Round the foot of a driverless truck runs a self-adhesive rubber safety edge, 42 mm high. It only switches reliably if its back is supported, save for the lowest 2 mm at most. A 10 mm bumper plate backs the top 10 mm; this part backs the rest.
- The plate's edge, from its front apex: front radius 1,072, front corners 102, sides at ±460, rear corners 32, rear edge 334 behind the apex.
- The rubber follows that edge round both rear corners and ends 396 mm either side of centre.
- The backing must be flush with the plate's edge, without steps.
- The plate's underside is 50 mm above the floor; keep at least 15 mm of ground clearance.
- Worst load: a 2.9 kN push on the rubber, spread over its height and about 200 mm of its length.
- We build 300 trucks a year.

Below the plate there are 42 - 10 = 32 mm of rubber, of which the lowest 2 may stay free. So this is a strip 30 mm high that stands under the plate's edge and leaves 20 mm to the floor. It is 3 mm S235, laser-cut as a straight strip and rolled to the plate's outline. Its outer face has the plate's own radii, 1,072, 102 and 32 mm, so the rubber is glued to one smooth surface.

The ends turn in behind the rear corners and stop with the rubber at ±396 mm.

Welded along its top, the strip works as a short cantilever. It takes 32/42 of the push, or 2,210 N, on average 16 mm below the weld: 2,210 x 16 / (200 x 3² / 6) = 118 MPa, below the 235 MPa yield. The weld carries the same moment. It runs unbroken along the inside, so that the outer face stays smooth, and needs a 3 mm throat, which sees the same 118 MPa; a 2 mm throat would see 2,210 x 16 / (200 x 2² / 6) = 265 MPa and yield. Strip and plate are coated together after welding.

CAD program (build123d, mm):

```python
"""Bumper rim.

x runs to the rear, with the plate's front apex at x = -484; z = 0 is the strip's lower edge, 20 mm above the floor.
The BUMPER sizes are those of the rubber's outer face, which lies EDGE_DEPTH outside the plate's edge."""

import math
from build123d import *

BUMPER_FRONT = -512
BUMPER_HALF = 488
BUMPER_REAR = -122
BUMPER_R, BUMPER_CORNER, BUMPER_TAIL, BUMPER_END, EDGE_DEPTH, RIM_T = 1100, 130, 60, 396, 28, 3
BUMPER_PLAN = (BUMPER_FRONT, BUMPER_R, BUMPER_CORNER, BUMPER_HALF)
RIM_HEIGHT = 30
Z = Vector(0, 0, 1)


def strip(t, *run):
    """The section of a folded sheet that starts along +x and lies between y = 0 and t.

    run: lengths, and bends as (angle, inner radius); a positive angle turns toward +y."""
    at, sides = Location(), ([], [])
    for step in run:
        if isinstance(step, tuple):
            angle, r = step
            centre = t + r if angle > 0 else -r
            spots = [at * Pos(0, centre) * Rot(Z=angle * k / 2) * Pos(0, -centre) for k in range(3)]
        else:
            spots = [at, at * Pos(step, 0)]
        for side, y in zip(sides, (0, t)):
            points = [(spot * Pos(0, y)).position for spot in spots]
            side.append(Edge.make_three_point_arc(*points) if len(points) == 3 else Edge.make_line(*points))
        at = spots[-1]
    ends = [Edge.make_line(end.position, (end * Pos(0, t)).position) for end in (Location(), at)]
    return Face(Wire([*sides[0], *sides[1], *ends]))


def bow_turn(front, front_r, corner_r, half):
    """The angle at which a bowed front meets its corner, and the x at which the straight side begins."""
    turn = math.asin((half - corner_r) / (front_r - corner_r))
    return math.degrees(turn), front + front_r - (front_r - corner_r) * math.cos(turn)


def bumper_band(inset, t):
    """The plan of a band t thick that runs round the bumper, inset from its outline."""
    turn, side_x = bow_turn(*BUMPER_PLAN)
    off = inset + t
    half = [BUMPER_HALF - BUMPER_TAIL - BUMPER_END, (-90, BUMPER_TAIL - off), BUMPER_REAR - BUMPER_TAIL - side_x, (turn - 90, BUMPER_CORNER - off)]
    return Pos(BUMPER_REAR - off, -BUMPER_END) * Rot(Z=-90) * strip(t, *half, (-2 * turn, BUMPER_R - off), *half[::-1])


with BuildPart() as rim:
    extrude(bumper_band(EDGE_DEPTH, RIM_T), RIM_HEIGHT, dir=Z)

result = rim.part
```
